The wheel arm of a floor robot swings 30° about a pin at its outer side. Please design that pin; we need 100,000 a year.

Measure from the outer face of the chassis post. The ABS post is 3.5 mm thick with a bore of 2.96 mm, and the pin must hold in it. After a gap of 0.5 mm comes the arm's cover, also ABS, with a blind bore of 3.15 mm that ends 7.85 mm from the datum. The arm must turn freely there.

The side load is at most about 22 N, from the arm's spring and the wheel together. The air is humid from mopping. The pin goes in from outside, by hand press, and service staff must be able to get it out again to change the arm. Outside the post there is free space.

One end has to hold in plastic and the other has to let plastic turn on it, so the 3 mm shank is knurled inside the post and plain beyond it. Smooth, it would be only 0.04 mm over the post's bore, which is too little to hold for long in ABS. The straight knurl measures 3.15 mm over its crests, 0.19 mm more than the bore, and runs along the 3.5 mm inside the post and no further. The shank is 8.5 mm long. With the head pressed to 0.75 mm from the post, the tip stops 0.1 mm short of the blind bore's floor.

The load acts about 2.4 mm from the post's inner face. That gives 53 N mm on a section modulus of 2.65 mm³, or 20 MPa, so soft cold-heading steel is ample. Heading forms the pin from wire and rolling adds the knurl, both without waste, which suits 100,000 a year, and nickel plating keeps rust off.

The head, 5.4 mm across and 0.7 mm high, takes the push of the press. The gap of 0.75 mm under it lets service staff prise the pin out with a small screwdriver, whose blade is about 0.5 mm thick; a gap of 0.25 mm would keep the blade out. A small chamfer at the tip leads it through both bores.

The model, in build123d:

```python
"""Pivot pin. Knurled in the chassis' post and plain in the arm's cover; it is prised out by its head to change the arm. z = 0 lies 0.25 outside the post's outer face, and the head's underside 0.5 further out; the tip points to -z."""

import math
from build123d import *

PIVOT_PIN = (3, 8.5, 5.4, 0.7)  # the pin's shank and head
HEAD_Z = 0.5  # the head's underside, 0.75 from the post, so that a screwdriver's blade goes under it
KNURL = (3.15, 30, -3.75, -0.25)  # diameter over the crests, their number, and the post's inner and outer face


def closed(edges):
    face = Face(Wire(edges))
    return face if face.normal_at().Z > 0 else -face


def outline(*corners):
    """A sketch through corners (x, y), or (x, y, radius) where the corner is rounded."""
    edges, ends = [], []
    for before, here, after in zip(corners[-1:] + corners[:-1], corners, corners[1:] + corners[:1]):
        start = end = point = Vector(*here[:2])
        if len(here) > 2 and here[2]:
            u, v = ((Vector(*other[:2]) - point).normalized() for other in (before, after))
            half = math.radians(u.get_angle(v)) / 2
            start, end = (point + way * (here[2] / math.tan(half)) for way in (u, v))
            edges.append(Edge.make_three_point_arc(start, point + (u + v).normalized() * (here[2] / math.sin(half) - here[2]), end))
        ends.append((start, end))
    return closed(edges + [Edge.make_line(a[1], b[0]) for a, b in zip(ends, ends[1:] + ends[:1]) if (a[1] - b[0]).length > 1e-6])


def turned(*corners):
    """A section in radius and z, revolved."""
    return Solid.revolve(Plane.XZ * outline(*corners), 360, Axis.Z)


def join(*shapes):
    add(list(shapes))


def pivot_pin_profile():
    d, length, head_d, head_h = PIVOT_PIN
    return [(0, -length), (d / 2 - 0.3, -length), (d / 2, 0.4 - length), (d / 2, 0), (head_d / 2, 0), (head_d / 2, head_h - 0.4), (head_d / 2 - 0.4, head_h), (0, head_h)]


def knurl():
    """Straight crests on the shank, inside the post only."""
    d, crests, inner, outer = KNURL
    radii = (d / 2, PIVOT_PIN[0] - d / 2)
    corners = [(radii[k % 2] * math.cos(math.pi * k / crests), radii[k % 2] * math.sin(math.pi * k / crests)) for k in range(2 * crests)]
    return Solid.extrude(Pos(0, 0, inner) * outline(*corners), (0, 0, outer - inner))


with BuildPart() as pin:
    join(Pos(0, 0, HEAD_Z) * turned(*pivot_pin_profile()), knurl())

result = pin.part
```
